A technician pulls this grip, with up to 50 N, to release an optical module whose neighbours are cabled. Measured in mm from the rear of the module's nose (y, negative outward), its centre line (x) and the body's underside (z), the grip must hold two steel plates 0.38 thick with outer faces at x ±8.2, from y -34 to -28 and z 1.2 to 8.2, each with 2.0 holes at y -31.2, z 3.2 and 6.2, joined by a steel bridge from y -33.3 to -30.7 with its top at z 10.28, and running on into the nose as arms from z 2.9 to 6.55. The port's walls stand at x ±7.35 from y -26.7, where the nose widens to x ±9.35, as far as y -33.4, and a cable plug 12.4 wide and 7.7 high, centred at z 4.4, must pass in and out along y; the room ends at y -75 and is 21 wide and 15 high, for 100,000 a year.

The grip must join the steel without fasteners and give when a plug or a finger pushes past, so I injection-mould it in TPU around the plates. The material flows through the four holes and locks there.

Cheeks 1.55 mm thick at the top and 1.3 mm at the foot cover the plates on both faces, the inner one by only 0.2 to 0.3 mm, and clear the port's walls by at least 0.15 mm. From them two rails, 1.8 mm wide and 2.5 mm high, run out past the plug to a thumb pad that ends at y -64.9. At 50 N each rail carries 25 N on about 4.3 mm², or 6 MPa.

The pad has a dish 1.2 mm deep with an oval panel, so a thumb finds it. Its underside is at z 8.0 and the plug's top is at 8.25. The plug therefore brushes it by 0.25 mm and the pad bends away. The outer faces have 0.6 degrees of draft.

CAD program (CadQuery, mm):

```python
"""Pull tab."""

import math
import cadquery as cq

WIDTH = 18.35
HALF = WIDTH / 2
FRONT = -33.4
PORT_HALF = 7.35
STEP_Z = 9.6
ROOM_R = 0.55
STRIP = 0.38
PUNCH_R = 0.2
PLAY = 0.15
BEND_R = 1.5 * STRIP  # bent soft, and hardened after
ARM_X, ARM_Z, ARM_HIGH, ARM_TOP = 8.2, 4.1, 2.4, 6.55
BRIDGE, BRIDGE_Z = (-33.3, -30.7), STEP_Z + 0.3  # the bridge clears the port's top by 0.3: the arms alone guide the slider
PLATE_Y, PLATE_Z, KEY_HOLE, KEY_HOLES = (-34.0, -28.0), (1.2, 8.2), 2.0, [(-31.2, 3.2), (-31.2, 6.2)]
TAB_HALF, TAB_INNER, TAB_REAR, TAB_END, TAB_CORNER, TAB_DRAFT = 9.05, 7.25, -27.0, -64.9, 4.2, 0.6
CHEEK_BOTTOM, CHEEK_FRONT, RAIL_BOTTOM, JOG, JOG_Y = -0.8, -35.0, 7.4, 0.6, -48.6
CHEEK_TOP = BRIDGE_Z + STRIP  # the rails rise gently to the nose, and bury the outer part of the bridge's bends
TAB_EDGE, DISH_FLOOR, DISH_REAR, OVAL, OVAL_Y = 0.45, 9.3, -52.7, (12.2, 4.8), -57.8


def arm_outline():
    """One side of the slider as (y, z), from the front of the bridge round to its back, up to just behind the tab."""
    low, top, end = ARM_Z - ARM_HIGH / 2, BRIDGE_Z - BEND_R, TAB_REAR + 1
    (front, rear), (foot, head) = PLATE_Y, PLATE_Z
    return [(BRIDGE[0], top), (BRIDGE[0], head), (front, head), (front, foot), (rear, foot), (rear, low),
            (end, low), (end, ARM_TOP),
            (rear, ARM_TOP), (rear, head), (BRIDGE[1], head), (BRIDGE[1], top)]


def make_slider():
    """The front of the slider, which the tab is moulded around."""
    arm = (
        cq.Workplane("YZ", origin=(ARM_X, 0, 0))
        .polyline(arm_outline()).close()
        .extrude(-STRIP)
        .edges("|X")
        .filter(lambda e: e.Center().y < TAB_REAR and e.Center().z < PLATE_Z[1] + 0.1)
        .fillet(PUNCH_R)
    )
    keys = cq.Workplane("YZ").pushPoints(KEY_HOLES).circle(KEY_HOLE / 2).extrude(ARM_X + 1)
    # Half of the bridge
    bend, top = ARM_X - STRIP - BEND_R, BRIDGE_Z - BEND_R
    inner, outer = BEND_R * math.sqrt(0.5), (BEND_R + STRIP) * math.sqrt(0.5)
    bridge = (
        cq.Workplane("XZ", origin=(0, BRIDGE[1], 0))
        .moveTo(0, BRIDGE_Z)
        .lineTo(bend, BRIDGE_Z)
        .threePointArc((bend + inner, top + inner), (ARM_X - STRIP, top))
        .lineTo(ARM_X, top)
        .threePointArc((bend + outer, top + outer), (bend, BRIDGE_Z + STRIP))
        .lineTo(0, BRIDGE_Z + STRIP)
        .close()
        .extrude(BRIDGE[1] - BRIDGE[0])
    )
    half = arm.cut(keys).union(bridge)
    return half.union(half.mirror("YZ"))


def rounded(width, length, corner):
    return cq.Sketch().rect(width, length).vertices().fillet(corner)


rim, grip_top = TAB_HALF - TAB_INNER, BRIDGE_Z + JOG


def drafted(half_width, half_length, corner, z, draft):
    """A rounded block, taller than the tab, with the given size at height z; it widens upwards by the draft."""
    low, high = CHEEK_BOTTOM - 1, grip_top + 1
    grow = (low - z) * math.tan(math.radians(draft))
    return (
        cq.Workplane("XY", origin=(0, 0, low))
        .placeSketch(rounded(2 * (half_width + grow), 2 * (half_length + grow), corner + grow))
        .extrude(high - low, taper=-draft)
    )


side = (
    cq.Workplane("YZ", origin=(-HALF, 0, 0))
    .moveTo(CHEEK_FRONT, CHEEK_BOTTOM)
    .lineTo(TAB_REAR, CHEEK_BOTTOM)
    .lineTo(TAB_REAR, CHEEK_TOP)
    .lineTo(JOG_Y, BRIDGE_Z)
    .lineTo(JOG_Y - 1.2, grip_top)
    .lineTo(TAB_END - 1, grip_top)
    .lineTo(TAB_END - 1, RAIL_BOTTOM + JOG)
    .lineTo(JOG_Y - 3.2, RAIL_BOTTOM + JOG)
    .lineTo(JOG_Y - 1.8, RAIL_BOTTOM)
    .lineTo(CHEEK_FRONT - 10, RAIL_BOTTOM)
    .tangentArcPoint((CHEEK_FRONT, CHEEK_BOTTOM), relative=False)
    .close()
    .extrude(WIDTH)
    .edges("|X")
    .filter(lambda e: TAB_END < e.Center().y < JOG_Y + 0.1 or e.Center().y > CHEEK_FRONT - 0.1)
    .fillet(0.9)
)
tab = (
    drafted(TAB_HALF, -TAB_END, TAB_CORNER, BRIDGE_Z, TAB_DRAFT)
    .cut(drafted(TAB_INNER, -DISH_REAR, 1.2, BRIDGE_Z, -TAB_DRAFT))
    .intersect(side)
)
# The rounding runs on from the rear ends along the whole inner and outer outlines
tab = tab.faces(">Y").edges("not |X").fillet(TAB_EDGE)

# Thumb dish with its oval panel
dish_length = JOG_Y - TAB_END + 2
dish = (
    cq.Workplane("XY", origin=(0, TAB_END + rim + 0.3 + dish_length / 2, DISH_FLOOR))
    .placeSketch(rounded(2 * TAB_INNER - 0.1, dish_length, TAB_CORNER - rim))
    .extrude(2, taper=-12)
)
oval = cq.Workplane("XY", origin=(0, OVAL_Y, DISH_FLOOR)).slot2D(*OVAL).extrude(-0.25)
tab = tab.cut(dish).cut(oval)

# The cheeks are thinner beside the port's walls
tab = tab.cut(drafted(PORT_HALF + PLAY, -(FRONT - 0.6), ROOM_R, CHEEK_TOP, -TAB_DRAFT))
tab = tab.cut(make_slider())

result = tab
```
